Two corner posts hold up the low end of a rolling machine frame and pass its weight to the castors. Heights are in mm from the post's foot.

- The foot stands on a castor plate with two 9 mm holes, 15 and 45 from the post's outer flank and 15 from its front face. The plate is 5 thick under the heads of its M8 x 20 screws.
- The top is flush with a deck at 580.
- Lengthwise rails, 30 thick, butt against the inner flank at 0 to 60 and 520 to 580.
- Cross rails butt against the back: one 30 wide at 0 to 60, and one lying flat, 60 wide, at 550 to 580.
- Corner brackets take M6 screws at 87 and 493 on the flank, and at 87 and 523 on the back.
- On an uneven floor two castors may carry all 300 kg, so one post sees 1470 N.
- Yearly need: 40.

The post has to accept rails on two faces and a castor plate under its end. Slot profile of 30 x 60 in 6063-T6 does this with a saw cut and two tapped holes. The brackets' T-nuts go into its slots, so nothing is drilled across it.

Load does not set the section. 1470 N over about 680 mm² of metal is only 2.2 MPa. The rails set it: the upper cross rail lies flat and needs a face 60 mm wide to butt against, and the lengthwise rails are 30 mm thick.

The profile's two cores are 30 mm apart, which matches the plate's holes. Their 6.8 mm bore is already the tapping size for M8, so the foot is tapped without drilling. A 20 mm screw through 5 mm of plate reaches 15 mm into the post, nearly twice its diameter, which suits a thread in aluminium. The threads run 22 mm deep, so the screw clamps the plate before it runs out of thread.

The model, in CadQuery:

```python
"""Short post."""

import cadquery as cq

TAP_DRILL = {3: 2.5, 4: 3.3, 5: 4.2, 6: 5, 8: 6.8}

CELL = 30
HALF = CELL / 2
CORE, CORE_TAP = TAP_DRILL[8], 22
SLOT = [(5, 0), (5, -0.8), (4.1, -0.8), (4.1, -2.2), (8.25, -2.2), (8.25, -5), (4.25, -9)]
PROFILE_R, VOID = 2, [(4.5, 12.8), (4.5, 9), (9, 4.5), (9, -4.5), (4.5, -9), (4.5, -12.8)]
CASTOR_H = 75
FOOT_T = 15
BASE_Z = CASTOR_H + FOOT_T
DECK_Z = 670
SHORT_POST = DECK_Z - BASE_Z


def both_sides(points):
    """An outline from its right half."""
    return points + [(-u, v) for u, v in reversed(points)]


length = SHORT_POST
cells = 2

width, cores = cells * CELL, [(-HALF, 0), (HALF, 0)]
mouths = [(x, side * HALF, 90 - 90 * side) for x, _ in cores for side in (1, -1)]
mouths += [(side * width / 2, 0, -90 * side) for side in (1, -1)]

bar = cq.Workplane("XY").rect(width, CELL).extrude(length).edges("|Z").fillet(PROFILE_R)

slot = cq.Workplane("XY").polyline(both_sides(SLOT)).close().extrude(length)
for x, y, angle in mouths:
    bar = bar.cut(slot.rotate((0, 0, 0), (0, 0, 1), angle).translate((x, y, 0)))

void = cq.Workplane("XY").polyline(both_sides(VOID)).close().extrude(length)
bar = bar.cut(void)

bar = (
    bar.faces("<Z")
    .workplane(origin=(0, 0, 0))
    .pushPoints(cores)
    .hole(CORE)
    .pushPoints(cores)
    .hole(8, CORE_TAP)
)

result = bar
```
